- Gives a dancing toy robot its grip at toe and heel; one design serves both ends of both feet, so 400,000 a year.
- Datum: the floor, and the foot's middle. y runs toward the foot's end, in mm.
- Sole: hard plastic from 1.0 to 2.6 above the floor. Its opening has a straight edge at y 18.1, about 23 wide, and follows the foot's rounded end out to y 25.3.
- A round screw well, 7.8 across, rises from the sole at y 13.3.
- Ribs of the shoe come down to 3.7 above the floor, 7 either side of the middle, from y 16 outward.
- The robot weighs up to 3.4 N and shuffles sideways and lengthwise, at times on one pad's edge.
- Children will pick at it. It must not come out from below.

Grip asks for a soft material, and a child's fingers ask that it cannot be pulled out. So the pad goes in from inside the foot, and no glue is needed.

The tread fills the sole's opening with under 0.1 mm of clearance and stands 1 mm below the hard sole, so only TPE touches a flat floor. A flange 1.1 mm thick and 1.2 mm wider all round lies on top of the sole. It just fills the space under the shoe's ribs, which hold it down.

Shuffling drags the pad along the foot. An eye, 12 mm across outside, joins the flange and lies round the screw well, so the well holds the pad's inner end too.

The pad is symmetrical about the foot's middle, and half a turn makes a toe pad a heel pad. One mould serves all four places.

The part in build123d (millimetres):

```python
"""Grip pad. Laid into the sole from inside. Its flange is clamped under the shoe's ribs, and its eye lies round the screw's well."""

import math
from build123d import *

UP = (0, 0, 1)
SIDES = (1, -1)  # toward this end of the foot, and toward the other
RIB = 1.1
GAP = 0.15  # round a piece that lies in another
BIG_WELL = 5.6
PAD_T = 1
SOLE_T = 1.6
SHOE_ROWS = [(PAD_T + SOLE_T, 18.4, 29.6, 2.7), (7, 17.9, 28.7, 2.7), (12, 16.7, 26.3, 2.6), (16.5, 14.6, 22.5, 2.5), (20, 11, 17, 2.4), (21.8, 5, 8, 2.3)]  # z, half width, half length, fullness
SOLE_SCREWS = [(0, s * 13.3) for s in SIDES]
TREAD_INSET = 4.4
TREAD_Y = 18.2
PAD_FLANGE = (1.2, 1.1)
PAD_EYE = 12


def polar(radius, angle, about=(0, 0)):
    return about[0] + radius * math.cos(math.radians(angle)), about[1] + radius * math.sin(math.radians(angle))


def oval(half, up, down, full_up, full_down, lean=0, other_half=None, count=32):
    """Points round a full oval: a fullness of 2 is an ellipse, 6 nearly a rectangle."""
    points = []
    for k in range(count):
        c, s = polar(1, 360 * (k + 0.5) / count - 90)
        full, high = (full_up, up) if s > 0 else (full_down, down)
        r = (abs(c) ** full + abs(s) ** full) ** (-1 / full)
        points.append(Vector((other_half if other_half and c < 0 else half) * r * c * (1 - lean * r * s), high * r * s))
    return points


def loop(points):
    return Wire([Edge.make_spline(points, periodic=True, parameters=list(range(len(points) + 1)))])


def shoe_section(z, half, length, full, inset=0):
    return Face(Plane.XY.offset(z) * loop(oval(half - inset, length - inset, length - inset, full, full)))


def tread_outline(z, grow):
    """A pad's tread: the end of the sole, drawn in."""
    with BuildSketch(Plane.XY.offset(z)) as outline:
        add(shoe_section(0, *SHOE_ROWS[0][1:], TREAD_INSET - grow))
        with Locations((0, TREAD_Y - grow)):
            Rectangle(40, 20, align=(Align.CENTER, Align.MIN), mode=Mode.INTERSECT)
        fillet(outline.vertices().group_by(Axis.Y)[0], 0.8 + grow)
    return outline.sketch.face()


top = PAD_T + SOLE_T
with BuildPart() as pad:
    extrude(tread_outline(0, 0), top, dir=UP)
    with BuildSketch(Plane.XY.offset(top)):
        add(tread_outline(0, PAD_FLANGE[0]))
        with Locations(SOLE_SCREWS[0]):
            Circle(PAD_EYE / 2)
            Circle(BIG_WELL / 2 + RIB + GAP, mode=Mode.SUBTRACT)
    extrude(amount=PAD_FLANGE[1])

result = pad.part
```
